Two small pistons work side by side in a valve head. Your part closes the head's top, backs up their return springs and limits their lift.

Datum: the centre of the head's top face.
- The head is 76 x 38.1 mm. Its cylinders, 26 mm in diameter, are at x = ±15.
- Each piston's top lies 3 mm below the face when the valve is shut, and must be stopped after 3 mm.
- Each spring is 14 mm in diameter and stands in its piston, 11 mm below the face. It must be 17 mm long when the valve is shut.
- Four M5 bolts pass at x = ±32, y = ±13.

Pilot gas at 2.4 bar lifts the pistons from below, with 109 N each at most. The space above them must breathe freely. Surroundings are damp air, without process water. Two go into each machine, 600 a year.

No process fluid reaches this part, so it can be aluminium. It is sawn from 9.53 mm 6061 strip to the head's outline, 76 x 38.1 mm, drilled on the mill and anodised.

The flat underside is itself the stop: each piston meets it after 3 mm. The springs need 17 mm but find only 11 mm below the face, so two pockets give them the other 6 mm. At 15 mm diameter the pockets guide the 14 mm springs and leave the piston's rim a land to stop on.

A 2 mm hole through each pocket lets air in and out as the piston moves. Four 5.5 mm holes pass the bolts.

With both valves open, each piston bears on the lid with up to 109 N, 17 mm inside the bolts. Counting only the full-thickness metal beside a pocket, 23.1 mm wide, the stress is 1,850 / 350 = 5.3 MPa.

CAD program (FreeCAD, mm):

```python
"""Valve lid."""

import FreeCAD as App
import Part
from FreeCAD import Vector

CLEAR = {3: 3.4, 4: 4.5, 5: 5.5, 6: 6.6, 8: 9, 20: 20.5}
VALVE_L = 76
VALVE_W = 38.1
VALVE_LID_T = 9.53
STATIONS, VALVE_SCREWS = [(-15, 0), (15, 0)], [(x, y) for y in (-13, 13) for x in (-32, 32)]
VENT_D = 2
SPRING_POCKET = 15
LID_POCKET = 6


def bore(shape, d, z0, z1, at):
    return shape.cut([Part.makeCylinder(d / 2, z1 - z0, Vector(x, y, z0)) for x, y in at])


lid = Part.makeBox(VALVE_L, VALVE_W, VALVE_LID_T, Vector(-VALVE_L / 2, -VALVE_W / 2, 0))
lid = bore(lid, SPRING_POCKET, 0, LID_POCKET, STATIONS)
lid = bore(lid, VENT_D, 0, VALVE_LID_T, STATIONS)
lid = bore(lid, CLEAR[5], 0, VALVE_LID_T, VALVE_SCREWS)

result = lid
Part.show(result)
```
